Bottom shell for a keyring-sized infrared remote; it comes off to change the coin cell. Origin: underside, below the button's axis; x points to the tip.

The top shell meets it at z 3.6, with a drop-shaped outline, 20.6 mm wide, from x −10.3 to 18.2. Inside its edge the top has a rebate up to z 4.25, except within 2.4 mm of the middle line. The circuit board's underside is also at z 3.6, and 20 N on the button presses it down.

Under the board are the cell (12.5 mm, centred at x 0.9, z 1.6 to 3.6), its contact (down to z 1.1, legs at y ±6.7, a tab at x 7.5), two rivet heads, 2.2 mm across and 0.4 mm high, at (−2.6, ±7.6), and an emitter, 3.2 wide and 1.2 high, at x 14.8, that shines toward the tip.

Screws at x 9.6 and −7.9 have 1.4 mm threads from z 3.6 to 6.4, all in the top shell, a 1 mm neck from z 1.4 to 3.6, and heads of 2.5 × 0.8. They must stay with this shell when it is off. We make 200,000 a year.

The screws must not get lost, so each passes a throat of 1.2 mm, 0.6 mm long. The 1.4 mm thread cuts its way through once; after that the thin neck turns freely there and the thread can't fall back out. The heads sit in recesses 1.4 mm deep, below the surface.

The throat alone doesn't keep them, though. A screw has 2.8 mm of thread in the top, but even with a throat this short it backs out only 1.6 mm before that thread meets the throat again, so it never runs free and the user can wind it right out. The screw's designer is therefore asked to run the neck up to z 4.4, and the top's designer to open the screw holes to 1.6 mm up to there. The 2 mm of thread that is left then leaves the top after 2 mm, and has 2.4 mm to go before it meets the throat. Without both changes, the screws can still be lost.

Inside, two arcs of a wall stand round the cell with 0.3 mm of play. They and the screw bosses end at z 3.6 and hold the board up against the 20 N. The wall is interrupted at the sides for the contact's legs and the rivet heads, and notched in front for the tab. A plain outer wall would pass the rivet heads at about 0.04 mm, less than the lip's play of 0.05 mm, so they could foul it. It therefore has a 2.7 mm round relief centred on each head, from z 3 up through the lip. That makes the gap 0.25 mm, and leaves the lip about 0.3 mm thick there.

A lip along both sides rises to z 4.2 into the top's rebate and keeps the halves in line. It stops 2.6 mm from the middle line. In the nose, a 2.2 mm slot, open at the joint, lets the light out.

The shell is moulded in ABS with a 1 mm floor. Everything opens up or down, so no slides are needed.

The part in FreeCAD (millimetres):

```python
"""Remote bottom."""

import math
import FreeCAD as App
import Part
from FreeCAD import Vector

CLEAR_D = 1.6
BOSS_D = 3
REMOTE_SEAM = 3.6
REMOTE_WAIST = (REMOTE_SEAM, 10.3, 18.2)  # height, radius of the round end, reach of the tip
REMOTE_LOWER = ((0, 8.3, 12.6), (1.2, 9.5, 16.2), (2.4, 10.1, 17.7), REMOTE_WAIST)
REMOTE_LOWER_ROOM = ((1, 7.7, 11.4), (1.9, 8.6, 14.6), (2.9, 9.1, 16.4), (4.4, 9.3, 17.2))
REMOTE_SLIM = 0.025  # how the sides draw in toward the tip
REMOTE_LIP = ((3.5, 9.75, 17.6), (4.2, 9.7, 17.5))
LIP_FROM = 2.6  # from the middle line
BEAM_X = 14.8
BEAM_L = 1.4
BEAM_W = 3.2
BEAM_H = 1.2
BEAM_SLOT = 2.2  # it shines through the nose, under the seam
REMOTE_SCREWS, REMOTE_SCREW_SEAT = (9.6, -7.9), 1.4  # one at each end of the cell
CAPTIVE_HEAD_D = 2.5
THROAT_D, THROAT_L = 1.2, 0.6  # the thread cuts its way through once, and then can't fall back out; short, but the thread leaves the top before it gets here again only with the neck run up and the top's holes opened to z 4.4
REMOTE_PEGS = ((-2.6, 7.6), (-2.6, -7.6))
STAKE_D = 2.2
STAKE_RELIEF_D, STAKE_RELIEF_Z = 2.7, 3  # keeps the outer wall and the lip clear of the rivet heads
COIN_D = 12.5
COIN_X = 0.9
CONTACT_T = 0.2
CONTACT_LEG_W = 4
CONTACT_STOP = 6.4
CONTACT_STOP_W = 2


def polar(r, angle):
    return r * math.cos(math.radians(angle)), r * math.sin(math.radians(angle))


def teardrop(z, radius, reach):
    """The remote's outline at one height: round behind, drawn out to a tip in front."""
    slim = REMOTE_SLIM * (reach - radius)
    points = [Vector(c * (radius + (reach - radius) * max(c, 0) ** 0.8), s * radius * (1 - slim * max(c, 0) ** 2), z) for c, s in (polar(1, 18 * k + 180) for k in range(20))]
    curve = Part.BSplineCurve()
    curve.interpolate(Points=points, PeriodicFlag=True, Parameters=[float(k) for k in range(21)])
    return Part.Wire(curve.toShape())


def pebble(levels):
    return Part.makeLoft([teardrop(*level) for level in levels], True, False, False, 8)


def beside_the_middle(levels, half):
    """A pebble without its middle strip."""
    length, height = 3 * REMOTE_WAIST[2], 3 * REMOTE_SEAM
    strip = Part.makeBox(length, 2 * half, height, Vector(-length / 2, -half, -height / 2))
    return pebble(levels).cut(strip)


def remote_lower_fittings():
    """The cell's well, with gaps for the contact and the staked heads, and the screws' bosses, standing on the floor."""
    z, height = 0.5, REMOTE_SEAM - 0.5
    bosses = [Part.makeCylinder(BOSS_D / 2 + 0.9, height, Vector(x, 0, z)) for x in REMOTE_SCREWS]
    well = Part.makeCylinder(COIN_D / 2 + 1.25, height, Vector(COIN_X, 0, z))
    cell = Part.makeCylinder(COIN_D / 2 + 0.3, height, Vector(COIN_X, 0, z))
    stop_w = CONTACT_STOP_W + 0.6
    stop = Part.makeBox(CONTACT_STOP + CONTACT_T + 0.2, stop_w, height, Vector(COIN_X, -stop_w / 2, z))
    first, last = REMOTE_PEGS[0][0] - STAKE_D / 2 - 0.3, COIN_X + CONTACT_LEG_W / 2 + 0.5
    gap = Part.makeBox(last - first, 2 * COIN_D, height, Vector(first, -COIN_D, z))
    return well.multiFuse(bosses).cut(cell).cut(stop).cut(gap).removeSplitter()


def beam_outline(z, grow):
    back = BEAM_X - BEAM_L / 2 - 0.2 - grow
    front = BEAM_X + BEAM_L / 2 + 0.2 + grow
    tip = REMOTE_WAIST[2] + 0.5 + grow
    wide = BEAM_W / 2 + 0.2 + grow
    slot = BEAM_SLOT / 2 + grow
    points = [(back, -wide), (front, -wide), (front, -slot), (tip, -slot), (tip, slot), (front, slot), (front, wide), (back, wide)]
    return Part.makePolygon([Vector(x, y, z) for x, y in points + points[:1]])


def beam_room():
    """The emitter's pocket in the nose, and the slot that it shines through."""
    z, height = REMOTE_SEAM - BEAM_H - 0.15, BEAM_H + 0.5
    grow = height * math.tan(math.radians(3))
    return Part.makeLoft([beam_outline(z, 0), beam_outline(z + height, grow)], True, True)


def remote_lower_room():
    room = pebble(REMOTE_LOWER_ROOM).cut(remote_lower_fittings())
    return room.fuse(beam_room()).removeSplitter()


shell = pebble(REMOTE_LOWER)
shell = shell.fuse(beside_the_middle(REMOTE_LIP, LIP_FROM)).removeSplitter()
shell = shell.cut(remote_lower_room())
for x in REMOTE_SCREWS:
    shell = shell.cut(Part.makeCylinder(CAPTIVE_HEAD_D / 2 + 0.15, REMOTE_SCREW_SEAT, Vector(x, 0, 0)))
    shell = shell.cut(Part.makeCylinder(THROAT_D / 2, REMOTE_SCREW_SEAT + THROAT_L, Vector(x, 0, 0)))
    shell = shell.cut(Part.makeCylinder(CLEAR_D / 2, REMOTE_SEAM, Vector(x, 0, REMOTE_SCREW_SEAT + THROAT_L)))
for x, y in REMOTE_PEGS:
    shell = shell.cut(Part.makeCylinder(STAKE_RELIEF_D / 2, REMOTE_SEAM, Vector(x, y, STAKE_RELIEF_Z)))

result = shell.removeSplitter()
Part.show(result)
```
